Each drive wheel of a serving robot has a hub motor on a fixed 16 mm axle. The axle lies in a seat that is open downward in an aluminium arm. We need the piece that closes this seat, holds the axle and stops it from turning. Staff remove it from below to change a wheel.

Datum: the axle's centre, z up, y square to the axle. The axle has a flat underneath at z = −6, over the arm's full 30 mm width. The arm's face beside it is at z = −5.5, with four M5 threads at 8 mm either side of the arm's middle and y = ±15. The recess there is 56 mm long, with 4 mm radii in its upper corners.

The motor's peak torque is 18 N m, in both directions. The floor is wet at times. Yearly need: 4,000.

A plain plate on the axle's flat can do both jobs, provided that it presses on the axle and not on the arm. The flat stands 0.5 mm proud of the arm's face, so all the screws' force goes into the axle.

The flat is 10.6 mm wide. Four screws at 2 kN each press with 8 kN, which resists 8 × 5.3 = 42 N m before the axle can turn, against 18 N m from the motor. Bending is then at most 4,000 N × 15 mm on a section of 30 × 8² / 6 = 320 mm³, or 188 MPa. Mild steel of 8 mm carries that, but the screws should not be tightened much harder.

The plate is 30 by 46 mm, which clears the recess's corner radii. It is laser-cut, its 5.5 mm holes are drilled in a jig, and it is tumbled and zinc-plated against the damp.

The part in build123d (millimetres):

```python
"""Axle cap. Its top clamps the axle's flat. Here z = 0 is its underside, 14 mm below the axle's centre; x runs along the axle."""

from build123d import *

BLOCK_T = 30
CAP_T = 8
CAP_L = 46
CAP_BOLTS = (16, 30)
CLEAR = {2.2: 2.6, 3: 3.4, 3.5: 4, 4: 4.5, 5: 5.5, 6: 6.6, 8: 9}  # clearance holes, ISO 273 medium
Z = Vector(0, 0, 1)
CUT = Mode.SUBTRACT
LOW = (Align.CENTER, Align.CENTER, Align.MIN)
FAR = 300


def corners(x, y, about=(0, 0)):
    return [(about[0] + a * x, about[1] + b * y) for b in (-1, 1) for a in (1, -1)]


def facing(point, way):
    """A place whose z points along way."""
    return Plane(origin=point, z_dir=way).location


def rods(d, points, way, length, mode=Mode.ADD, tip=None):
    """Cylinders from points along way; cones, if the diameter at the tip is given."""
    with Locations(*[facing(p, way) for p in points]):
        if tip is None:
            Cylinder(d / 2, length, align=LOW, mode=mode)
        else:
            Cone(d / 2, tip / 2, length, align=LOW, mode=mode)


def bores(d, points, z=-FAR, length=2 * FAR):
    """Upright holes at the points x, y."""
    rods(d, [(x, y, z) for x, y in points], Z, length, CUT)


def rounded(size, radius, plane, less=0):
    with BuildSketch(plane) as outline:
        RectangleRounded(size[0] - 2 * less, size[1] - 2 * less, radius - less)
    return outline.sketch


CAP_HOLES = corners(CAP_BOLTS[0] / 2, CAP_BOLTS[1] / 2)

with BuildPart() as cap:
    extrude(rounded((BLOCK_T, CAP_L), 3, Plane.XY), amount=CAP_T)
    bores(CLEAR[5], CAP_HOLES)

result = cap.part
```
